Shoulder and elbow of a guide robot's arms need a cover that visitors, children among them, can touch safely: 4,000 a year, indoors. All sizes count from the middle of the joint's servo, whose output axis is y. Its case reaches 25.5 mm up and down (z), and 21 mm along x and y, with 8 mm radii on the edges along y. The top has M3 threads at y = ±11. Two links, 26 mm wide and 2.5 mm thick, lie at y = 25.5 to 28 on both sides and reach 15.5 mm past the axis. Against the case they swing from pointing along -x to pointing straight up, and a 3 mm cable at y = 0 goes with them. Below the shoulder a tube of 69 mm diameter begins at z = -34.5; below the elbow the next cover begins at z = -44.

The case's rounded corners lie 36.5 mm from the middle, so a dome with 37.5 mm inside radius just clears them. With a 2.5 mm wall it is 40 mm outside. A skirt runs down to z = -43: it overlaps the shoulder's tube by 8.5 mm and stops 1 mm short of the elbow's lower cover, so one moulding serves both joints.

Links and cable need a way through over a quarter turn. Three slots, at y = 0 and ±26.75, run over the -x side and the top, and end 16 mm past the axis (17 mm at the rim's height, before their taper), since links that point up reach 13 mm past it. They are 4.9 mm wide at the rim, too narrow for a child's finger, and taper upward so that the mould releases them.

ABS is moulded rim down, with a lightly drafted skirt. Two wells sink the screws into the dome; their floors, 2.5 mm thick, stand on the case's top.

The model, in CadQuery:

```python
"""Joint cover. For shoulder and elbow. Its slots let what passes through it swing from -x to +z."""

import math
import cadquery as cq

CLEAR = {3: 3.4, 4: 4.5, 5: 5.5, 6: 6.6, 8: 9}  # clearance holes
THIN = 2.5
DRAFT = math.tan(math.radians(1))


def well(r, floor, wall=0, reach=120, edge=0.5):
    """A drafted recess that is open upward; with wall, the plastic round it too."""
    radius, low, high = r + wall, floor - wall, floor + reach
    lean = math.atan2(reach * DRAFT, high - low)
    t = (edge + wall) * math.tan(math.pi / 4 - lean / 2)  # from the corner to the ends of its rounding
    return (
        cq.Workplane("XZ")
        .moveTo(0, low)
        .lineTo(radius - t, low)
        .tangentArcPoint((radius + t * math.sin(lean), low + t * math.cos(lean)), relative=False)
        .lineTo(radius + reach * DRAFT, high)
        .lineTo(0, high)
        .close()
        .revolve(360, (0, 0), (0, 1))
    )


SERVO, SERVO_FLANGE = (51, 42, 42), 25.5
SERVO_STEP = 11
LINK_T = 2.5
BALL_R, BALL_SKIRT, BALL_CUPS = 40, 43, [(0, SERVO_STEP), (0, -SERVO_STEP)]
COVER_SLOTS, SLOT_W = (SERVO_FLANGE + LINK_T / 2, 0, -SERVO_FLANGE - LINK_T / 2), 4.9  # for two links and the cable; under 5, they admit no child's finger


def ball_body(wall=0):
    r = BALL_R - wall
    bottom = -BALL_SKIRT - bool(wall)
    body = (
        cq.Workplane("XZ")
        .moveTo(0, r)
        .threePointArc((r * math.sqrt(0.5), r * math.sqrt(0.5)), (r, 0))
        .lineTo(r + 0.5, bottom)
        .lineTo(0, bottom)
        .close()
        .revolve(360, (0, 0), (0, 1))
    )
    # screw wells, whose floors are THIN thick
    cup = well(3.4, SERVO[0] / 2 + THIN, wall=THIN if wall else 0)
    for x, y in BALL_CUPS:
        body = body.cut(cup.translate((x, y, 0)))
    return body


slots = (
    cq.Workplane("XY", origin=(-17, 0, -BALL_SKIRT))
    .pushPoints([(0, y) for y in COVER_SLOTS])
    .rect(68, SLOT_W)
    .extrude(BALL_SKIRT + BALL_R + 1, taper=0.55)
)
holes = cq.Workplane("XY").pushPoints(BALL_CUPS).circle(CLEAR[3] / 2).extrude(100, both=True)

result = ball_body().cut(ball_body(THIN)).cut(slots).cut(holes)
```
